Under a robot's turret hangs a steel peg that ends the turret's rotation when it meets a stop on the base. The peg alone would hang from one screw. Design the piece that holds it against the turret.

Take the peg's axis and the turret's flat underside as datum. The peg's axis is 235 mm from the turning axis. The peg has a 36 mm spigot, 27 mm long, above a 44 mm shoulder, and an M16 screw through it into the turret. The stop strikes it 71 mm below the underside, and leans as it does so: the line of its push passes 208 mm from the turning axis. Along the peg's path, the turret has M12 threads at 60 and 120 mm on one side and at 55 mm on the other.

Load: a slow overrun at the full 4,900 N m. Parts on the base pass 51 mm below the underside, and the reducer's ring begins 61 mm toward the turning axis. 400 a year.

4,900 N m at 208 mm is 24 kN: 21 kN along the row of threads, and 11 kN across it toward the turning axis. I make a bar of C45, 50 x 28 mm and 226 mm long, milled from flat stock in two set-ups.

Its thickness is what helps the peg. The shoulder now sits 28 mm lower, so the blow's lever falls from 71 to 43 mm, and 23 mm still remains above the parts on the base. A 36 mm bore right through takes the spigot. The direct pressure is 24,000 / (36 × 27) = 25 MPa, and the peg's own M16 screw resists the tilting. The bore's wall toward the turning axis is only 5 mm thick at its thinnest. Friction under the peg's shoulder can't hold the whole 24 kN, so I let the wall take all the 11 kN that way, as a beam 36 mm long, built in where it thickens. Its middle bends with 11,000 × 36 / 24 = 16,500 N mm on 28 × 5² / 6 = 117 mm³, which is 140 MPa, about half of what C45 bears before it yields.

Three M12 screws carry 8 kN each by friction, helped by the M16 clamping through the same joint. Their heads are sunk 13 mm, so nothing but the peg stands below the bar. The bore has a 0.8 mm lead-in for the spigot, and the corners are rounded to 8 mm.

The part in OpenSCAD (millimetres):

```openscad
// Stop bar. z = 0 lies on the turret's underside, and z runs down. x counts from the turning axis, so the peg's axis is at x = 235, y = 0.

$fn = 96;
eps = 0.01;

LEAD = 0.8;  // lead-in chamfer of seats
CLEAR = 13.5;
SINK = 20;  // counterbores and spot faces

STOP_BAR_X = [212, 262];
STOP_BAR_Y = [-150, 76];
STOP_BAR_T = 28;
PEG_X = 235;
STOP_BAR_HOLES = [[PEG_X, 120], [PEG_X, 60], [PEG_X, -55]];
PEG_SPIGOT_D = 36;
STOP_BAR_CORNER = 8;
SINK_DEPTH = 13;

module stop_bar_outline() {
    offset(r = STOP_BAR_CORNER)
        offset(delta = -STOP_BAR_CORNER)
            translate([STOP_BAR_X[0], -STOP_BAR_Y[1]])
                square([STOP_BAR_X[1] - STOP_BAR_X[0], STOP_BAR_Y[1] - STOP_BAR_Y[0]]);
}

// A through hole, counterbored from the top.
module bolt_hole() {
    translate([0, 0, -eps])
        cylinder(d = CLEAR, h = STOP_BAR_T + 2 * eps);
    translate([0, 0, STOP_BAR_T - SINK_DEPTH])
        cylinder(d = SINK, h = SINK_DEPTH + eps);
}

// A machined bore with a lead-in.
module peg_seat() {
    r = PEG_SPIGOT_D / 2;
    translate([0, 0, -eps])
        cylinder(r = r, h = STOP_BAR_T + 2 * eps);
    translate([0, 0, STOP_BAR_T - LEAD])
        cylinder(r1 = r, r2 = r + LEAD + eps, h = LEAD + eps);
}

difference() {
    linear_extrude(STOP_BAR_T)
        stop_bar_outline();
    for (p = STOP_BAR_HOLES)
        translate(p)
            bolt_hole();
    translate([PEG_X, 0])
        peg_seat();
}
```
